When the operator turns the handle back, a pin comes down on this arm and rotates a breaker's trip bar.

Take the bar's axis as datum, with sizes forward and up. The bar is 12 in diameter, with an upright 4 mm cross hole at the arm's middle. The pin is 8 in diameter, lies front to rear, and must find the arm's upper edge 133 forward and 54 up. It then pushes down by about 8. A return spring of about 4 N pulls upward on an 8 mm post at 55 forward, 32 up. The bar swings 17° when it trips, nose down, and must then clear a round hub of 30 diameter centred 129 forward and 18 down.

Total torque to trip is only 0.5 N m, so the arm's own weight counts. 600 a year.

The arm overhangs forward, so its weight turns the bar the way that trips it, against a spring worth only about 0.23 N m. In aluminium it weighs about 60 g and takes some 0.03 N m of that; steel would take nearly three times as much. Laser-cut 5052 plate, 8 thick, is stiff enough for a push of a few newtons.

The shape follows its three points. A hub of radius 12 surrounds the reamed bore and its cross-pin hole. From there the arm runs to an eye of radius 10 for the spring post, then bends flatter to a nose of radius 6, centred 133 forward and 48 up, on which the pin can slide. Going through the eye saves a separate lug, and leaves about 4.5 over the hub when the bar has swung its full 17°.

The part in FreeCAD (millimetres):

```python
"""Hand trip arm. It is cranked, and clears the round hub under its nose when tripped.
The part's origin is on the bar's axis; forward is -x and up is y."""

import math
import FreeCAD as App
import Part
from FreeCAD import Vector


def polar(origin, radius, angle):
    return Vector(origin[0] + radius * math.cos(math.radians(angle)), origin[1] + radius * math.sin(math.radians(angle)), 0)


def aim(a, b):
    return math.degrees(math.atan2(b[1] - a[1], b[0] - a[0])) % 360


O = (0, 0)
THROUGH = 800
TRIP_BAR = (-150, 178)
TRIP_BAR_D = 12
LEVER_T = 8
TRIP_NOSE = (-283, 226)
NOSE_R = 6
POST_D = 8
LATCH_EYE = (-205, 210)


def less(a, b):
    return a[0] - b[0], a[1] - b[1]


def arm(a, radius_a, b, radius_b):
    """Two round ends and the tangents between them."""
    spread = math.degrees(math.acos((radius_a - radius_b) / math.dist(a, b)))
    way = aim(a, b)
    near = [polar(a, radius_a, way + t) for t in (spread, 180, -spread)]
    far = [polar(b, radius_b, way + t) for t in (-spread, 0, spread)]
    return Part.Face(Part.Wire([
        Part.Arc(*near).toShape(),
        Part.LineSegment(near[2], far[0]).toShape(),
        Part.Arc(*far).toShape(),
        Part.LineSegment(far[2], near[0]).toShape(),
    ]))


def hole(d, centre):
    return Part.makeCylinder(d / 2, 2 * THROUGH, Vector(centre[0], centre[1], -THROUGH))


eye = less(LATCH_EYE, TRIP_BAR)
lever = arm(O, 12, eye, 10).extrude(Vector(0, 0, LEVER_T))
nose = arm(eye, 10, less(TRIP_NOSE, TRIP_BAR), NOSE_R).extrude(Vector(0, 0, LEVER_T))
p = lever.fuse(nose).removeSplitter()

# pin is a cross hole along y
pin = Part.makeCylinder(4 / 2, 2 * THROUGH, Vector(0, -THROUGH, LEVER_T / 2), Vector(0, 1, 0))
for tool in (hole(TRIP_BAR_D, O), pin, hole(POST_D, eye)):
    p = p.cut(tool)

result = p
Part.show(result)
```
